Please design the pad that holds a video unit down in its cage inside a drone. One sits at the front and one at the rear, turned round, which makes 600 a year.

Measure from the body's centre. The pad goes over two knurled 5 mm posts at (32, ±11) and fills the height between the cage and the flat plate above. That space is 1.8 mm at the cage's rim. The cage's end is at x = 23.5 and its sides at y = ±20.4. The unit stands slightly proud and has to be pressed down.

A 12 mm battery strap crosses the middle, so leave |x| below 7.5 mm open. Round guard rims of 42.5 mm radius, centred at (45, ±56.8), pass beside the pad and must not be touched. Tooling money is short, and the drone flies outdoors.

The job needs a flat, springy layer, and a flat piece does not justify a mould. It is laser cut from 2 mm silicone sheet, which is nipped by 0.2 mm in the 1.8 mm space over the rim and presses the unit down.

The outline starts at x = 8.5, so a front and a rear cap leave 17 mm for the strap. It widens to 41.2 mm to cover the cage's rim, then narrows toward the posts and ends at x = 37. Along that slanting edge it stays about 1 mm clear of the guard rims.

Two 4.7 mm holes stretch over the 5 mm posts and hold the cap in place while the plate above is off. The shape is symmetrical, so the same piece fits both ends.

CAD program (OpenSCAD, mm):

```openscad
// Video cap.

$fn = 96;

eps = 0.01;

MID_POST = [32, 11];
STANDOFF_D = 5;
GRIP_BORE = STANDOFF_D - 0.3;
CAP_T = 2;
CAP_EDGE = [[8.5, 17, 1], [12, 20.6, 2], [20.8, 20.6, 2], [29, 16, 20], [37, 14, 2.5]];  // x, y, radius

function flipped(points) = [for (p = points) [p[0], -p[1], p[2]]];

function reversed(points) = [for (i = [len(points) - 1 : -1 : 0]) points[i]];

// A right half and its mirror image, as one run of corners.
function whole(half) = concat(half, reversed(flipped(half)));

function xy(corner) = [corner[0], corner[1]];

function unit(v) = v / norm(v);

// The arc of radius r that rounds corner p between its neighbours a and b.
function corner_arc(a, p, b, r) =
    let (
        u = unit(a - p),
        v = unit(b - p),
        half_angle = acos(u * v) / 2,
        centre = p + unit(u + v) * r / sin(half_angle),
        start = p + u * r / tan(half_angle) - centre,
        from = atan2(start[1], start[0]),
        sweep = sign(cross(v, u)) * (180 - 2 * half_angle),
        steps = ceil($fn * abs(sweep) / 360)
    )
    [for (i = [0 : steps]) centre + r * [cos(from + sweep * i / steps), sin(from + sweep * i / steps)]];

// A face through corners [x, y, radius].
module rounded(corners) {
    n = len(corners);
    polygon([
        for (i = [0 : n - 1])
            each corner_arc(
                xy(corners[(i + n - 1) % n]),
                xy(corners[i]),
                xy(corners[(i + 1) % n]),
                corners[i][2]
            )
    ]);
}

module cap() {
    difference() {
        linear_extrude(CAP_T)
            rounded(whole(CAP_EDGE));
        for (side = [-1, 1])
            translate([MID_POST[0], side * MID_POST[1], -eps])
                cylinder(d = GRIP_BORE, h = CAP_T + 2 * eps);
    }
}

cap();
```
